- Carries the palm of a prosthetic hand on a nylon column. 50 a year, dry use, low mass.
- Datum: centre of the top face; x to the thumb, y to the back of the hand.
- Palm, above: M2.5 threads at (-24.8, -4), (-4, -20), (12.8, -1.5), (-0.6, -8), (16, -19.4), (23, -6.6); 2 mm dowels at (5.6, -17), (22.6, -14.2).
- Column, below, 50 across and flat, but for troughs 2.3 deep for the spring rods and deeper pockets for the springs' eyes: M2.5 inserts at (-11.4, -18.4), (-19.5, 6), (-1.5, 20.5), (20, 4.5). Its round-ended land, 22 × 6.6 along x, rises through the plate at (-3.3, 0.2).
- Four 6.5 mm springs pass through at (13.05, 10.5), (3.75, 10.5), (-9.45, -10), (-18.75, -10) and hang on 2 mm rods below, 15.4 N each.
- A 2 mm liner passes at (16.5, -12).
- Spring brackets, above: M2 screws at (8.4, 17.2), (-17.5, -2.8).
- Load: 3.8 N m.

So many holes on two faces call for milling. I use 6061-T6, cut from above and then turned over.

A solid 6 mm disc would be heavy, so the underside is recessed to leave a 2.6 mm skin and a 1.2 mm skirt. The column stands in the recess. The outer palm screws sit about 25.2 mm from the centre and their heads reach 28 mm, which sets the recess at 56.6 across and the plate at 59.

The palm screws are countersunk into the recess floor, because the column's flat top lies against it. The column screws are countersunk from above. Each countersink is 1.35 deep and leaves 1.25 mm of skin under the head.

The springs pass 7.2 mm holes, and their rods pull up against the floor, so they need no fastening in the plate. The window is 7 wide for the 6.6 land. The bracket screws get M2 threads through the skin, about six turns. The liner's hole is 2.9.

The model, in build123d:

```python
"""Wrist plate."""

from build123d import *

WRIST_D = 59
WRIST_T = 6
EDGE = 0.4
WRIST_RECESS_D, WRIST_SKIN = 56.6, 2.6  # the column stands in a recess of its underside
DECK_SCREWS = [(-11.4, -18.4), (-19.5, 6), (-1.5, 20.5), (20, 4.5)]  # sunk in the plate's top
WINDOW_AT = (-3.3, 0.2)
WINDOW_SPAN = 15.4
WINDOW_W = 7
SPRING_PITCH = 9.3
SPRING_ROD_D = 2
SPRING_HOLE_D = 7.2
SPRING_ROD_Z = -WRIST_SKIN - SPRING_ROD_D / 2
BRACKETS = [((8.4, 10.5), (8.4, 17.2)), ((-14.1, -10), (-17.5, -2.8))]
THUMB_AT = (16.5, -12)
PALM_SCREWS = [(-24.8, -4), (-4, -20), (12.8, -1.5), (-0.6, -8), (16, -19.4), (23, -6.6)]
PALM_DOWELS = [(5.6, -17), (22.6, -14.2)]
DOWEL = (2, 8)
DOWEL_PLAY = 0.05
SUNK_HEADS = {2: (4.48, 1.24, 1.3), 2.5: (5.6, 1.55, 1.5)}
CLEAR = {2: 2.4, 2.5: 2.9, 3: 3.2}
DOWN = (Align.CENTER, Align.CENTER, Align.MAX)
FLIP = Rot(180, 0, 0)
SPRING_SEATS = [(x + side * SPRING_PITCH / 2, y, SPRING_ROD_Z) for (x, y), _ in BRACKETS for side in (1, -1)]


def sunk_hole(d, length):
    """Clearance hole and countersink, down from z = 0."""
    head = SUNK_HEADS[d][0] / 2
    with BuildPart() as hole:
        Cylinder(CLEAR[d] / 2, length, align=DOWN)
        Cone(CLEAR[d] / 2, head, head - CLEAR[d] / 2, align=DOWN)
    return hole.part


def liner_window(play=0.0):
    with BuildSketch() as window:
        with Locations(WINDOW_AT):
            SlotCenterToCenter(WINDOW_SPAN, WINDOW_W - play)
    return window.sketch


with BuildPart() as plate:
    Cylinder(WRIST_D / 2, WRIST_T, align=DOWN)
    chamfer(plate.edges().filter_by(GeomType.CIRCLE), EDGE)
    with Locations((0, 0, -WRIST_SKIN)):
        Cylinder(WRIST_RECESS_D / 2, WRIST_T, align=DOWN, mode=Mode.SUBTRACT)
    extrude(liner_window(), amount=-WRIST_T, mode=Mode.SUBTRACT)
    for spots, d in (([seat[:2] for seat in SPRING_SEATS], SPRING_HOLE_D), ([THUMB_AT], CLEAR[2.5]), (PALM_DOWELS, DOWEL[0] + DOWEL_PLAY), ([ear for _, ear in BRACKETS], 2)):
        with Locations(*spots):
            Cylinder(d / 2, WRIST_T, align=DOWN, mode=Mode.SUBTRACT)
    for x, y in PALM_SCREWS:
        add(Pos(x, y, -WRIST_SKIN) * FLIP * sunk_hole(2.5, WRIST_T), mode=Mode.SUBTRACT)
    for spot in DECK_SCREWS:
        add(Pos(spot) * sunk_hole(2.5, WRIST_T), mode=Mode.SUBTRACT)

result = plate.part
```
